Please design the piece that holds the wire feeder on top of a welding robot's elbow.

Datum: the seat on the elbow, midway between its two M8 bolts, which lie 38 mm apart along the forearm. Forward, left and up are positive.

The feeder hangs on an upright plane 34 mm to the left, facing left. Its four M6 screws sit at 35 and 115 mm behind the datum, 55 and 115 mm up. Each runs in an insulating bush of Ø8.4, and a 3 mm insulating plate lies between the feeder and the mounting plane, because the feeder's inside is live.

Feeder and wire gear weigh up to 10 kg. The centre of mass is 95 mm up, 95 mm behind the datum and 40 mm left of the mounting plane. The arm's motion adds up to 200 N sideways. Spatter and damp reach it. Yearly need: 1,500.

A level seat and an upright mounting plane make an angle, so one laser-cut sheet with a single bend does the job. I take 6 mm S235 and zinc-plate it against damp.

The foot is 81 mm long and has two Ø9 holes. The upright reaches back behind the foot to the feeder's four screws. Its holes are Ø8.5, which takes the Ø8.4 bushes.

The weakest section is the bend, 43 mm long. The sideways 200 N acts 92 mm above its foot end and gives 18.4 N·m. The weight, 52 mm out from there, adds 5.1 N·m. On 43 × 6² / 6 = 258 mm³ that is 91 MPa. The load also sits behind the bend and twists it, for up to about 30 MPa more. S235 yields at 235.

The inside bend radius is 6 mm, equal to the thickness, so the sheet bends without cracking.

The part in CadQuery (millimetres):

```python
"""Feeder bracket. X is forward, Y left and Z up; the brief's datum lies at (65, -38, 250)."""

import math
import cadquery as cq

CLEARANCE = {3: 3.4, 4: 4.5, 5: 5.5, 6: 6.6, 8: 9, 10: 11, 12: 13.5, 16: 18}
LID_PAD = 234
FEEDER_BOLTS = [(84, -38), (46, -38)]
FEEDER_BLOCK = 16
FEEDER_SHEET = 6
FEEDER_SIDE = -10
FEEDER_SCREWS = [(x, z) for x in (-50, 30) for z in (305, 365)]
FEEDER_HOLE = 8.5

FEEDER_FOOT_Z, FEEDER_BEND = LID_PAD + FEEDER_BLOCK, (25, 68)
FEEDER_FOOT = [(FEEDER_BEND[0], FEEDER_SIDE - FEEDER_SHEET), (FEEDER_BEND[0], -60), (106, -60), (106, -20), (FEEDER_BEND[1], -20), (FEEDER_BEND[1], FEEDER_SIDE - FEEDER_SHEET)]
FEEDER_UPRIGHT = [(FEEDER_BEND[1], FEEDER_FOOT_Z + 2 * FEEDER_SHEET), (FEEDER_BEND[1], 280), (48, 380), (-66, 380), (-66, 290), (FEEDER_BEND[0], 280), (FEEDER_BEND[0], FEEDER_FOOT_Z + 2 * FEEDER_SHEET)]

t = FEEDER_SHEET
foot_plane = cq.Workplane("XY", origin=(0, 0, FEEDER_FOOT_Z))
upright_plane = cq.Workplane("XZ", origin=(0, FEEDER_SIDE, 0))

# The foot and the upright, with all corners rounded except those at the bend
foot = foot_plane.polyline(FEEDER_FOOT).close().extrude(t).edges("|Z").edges("not >Y").fillet(3)
upright = upright_plane.polyline(FEEDER_UPRIGHT).close().extrude(-t).edges("|Y").edges("not <Z").fillet(8)

# The quarter bend, with inner radius t and outer radius 2 * t
y, z = FEEDER_SIDE - t, FEEDER_FOOT_Z + 2 * t
c = math.sqrt(0.5)
bend = (
    cq.Workplane("YZ", origin=(FEEDER_BEND[0], 0, 0))
    .moveTo(y, z - 2 * t)
    .threePointArc((y + 2 * t * c, z - 2 * t * c), (y + 2 * t, z))
    .lineTo(y + t, z)
    .threePointArc((y + t * c, z - t * c), (y, z - t))
    .close()
    .extrude(FEEDER_BEND[1] - FEEDER_BEND[0])
)

foot_holes = foot_plane.pushPoints(FEEDER_BOLTS).circle(CLEARANCE[8] / 2).extrude(t)
upright_holes = upright_plane.pushPoints(FEEDER_SCREWS).circle(FEEDER_HOLE / 2).extrude(-t)

result = foot.union(bend).union(upright).cut(foot_holes).cut(upright_holes)
```
